The output angle of a robot joint is read from a magnetic ring, 42 × 55 × 1.5 mm, on a slowly turning tube. We need the piece between the two. Any runout shows directly as angle error.

Measure from a shoulder on the tube. Behind it the tube has a plain 26.98 mm seat up to 8.0, with two flats 90° apart, 13.1 mm from the axis, from 3.0 to 8.0. A 0.5 mm shim ring lies on the shoulder and sets the sensor gap. The ring's back belongs at 1.5, and it will be bonded.

A fast-turning hub surrounds the ring with a 56.4 mm opening, whose floor turns with it and lies 0.04 mm in front of the shoulder. One fixed board, with a 35 mm hole, lies from 4.4 to 6.0, and another, with a 29 mm hole, begins at 9.0. After a repair the ring must come back to the same angle on the tube. Indoor use, no load but the ring's own. Make it for 500 joints a year.

Runout matters most, so the tube bore and the ring's seat are turned in the same chucking, from 6061-T6 bar. The bore is 27 mm on the 26.98 mm seat, and a 41.98 mm land centres the ring.

The flange under the ring is 1 mm thick, which with the shim brings its back to 1.5. It is no wider than the ring, 55 mm, and so keeps 0.7 mm from the hub that spins round it. Its front face, on the shim, keeps 0.54 mm from that hub's floor.

A collar runs on through the first board's hole. At 33 mm across it leaves 1 mm all round, and at 7.5 mm long it ends 1 mm short of the second board. Two M3 holes, tapped in a jig 90° apart, take set screws that press on the tube's flats and so fix the angle. The collar's wall is 3 mm, and a 3 mm set screw on its flat ends 0.4 mm below the surface, so nothing sticks out toward the board.

CAD program (FreeCAD, mm):

```python
"""Output encoder hub. z = 0 is the flange's face on the shim, 0.5 behind the tube's shoulder; z runs toward the boards."""

import FreeCAD as App
import Part
from FreeCAD import Vector

CLOSE_FIT = 0.02
EDGE = 0.3
SET_SCREW_ANGLES = (0, 90)
TUBE_SEAT_D = 27
OUTPUT_RING = (42, 55, 1.5)      # 128 master poles of 1.28 on a 52.2 circle, nonius track inside
COLLAR_FLANGE_T, COLLAR_D, COLLAR_L, SET_SCREW_H = 1, 33, 7.5, 5      # the output encoder hub


def contour(profile):
    """Corners (diameter, z[, chamfer]) as points on the XZ plane."""
    points = []
    for k, (d, z, *edge) in enumerate(profile):
        here = Vector(d / 2, 0, z)
        if not edge:
            points.append(here)
            continue
        for p in (profile[k - 1], profile[(k + 1) % len(profile)]):
            direction = (Vector(p[0] / 2, 0, p[1]) - here).normalize()
            points.append(here + direction * edge[0])
    return points


def half_section(profile):
    """The face that a turned piece is revolved from."""
    points = contour(profile)
    return Part.Face(Part.makePolygon(points + points[:1]))


OUTPUT_HUB_PROFILE = [
    (TUBE_SEAT_D, 0, EDGE), (OUTPUT_RING[1], 0, 0.2), (OUTPUT_RING[1], COLLAR_FLANGE_T), (OUTPUT_RING[0] - CLOSE_FIT, COLLAR_FLANGE_T),
    (OUTPUT_RING[0] - CLOSE_FIT, COLLAR_FLANGE_T + 1.2, EDGE), (COLLAR_D, COLLAR_FLANGE_T + 1.2), (COLLAR_D, COLLAR_L, 0.2), (TUBE_SEAT_D, COLLAR_L, 0.2)]

hub = half_section(OUTPUT_HUB_PROFILE).revolve(Vector(0, 0, 0), Vector(0, 0, 1), 360)
for angle in SET_SCREW_ANGLES:
    hole = Part.makeCylinder(3 / 2, (COLLAR_D - TUBE_SEAT_D) / 2 + 2, Vector(TUBE_SEAT_D / 2 - 1, 0, SET_SCREW_H), Vector(1, 0, 0))
    hole.rotate(Vector(0, 0, 0), Vector(0, 0, 1), angle)
    hub = hub.cut(hole)

result = hub
Part.show(result)
```
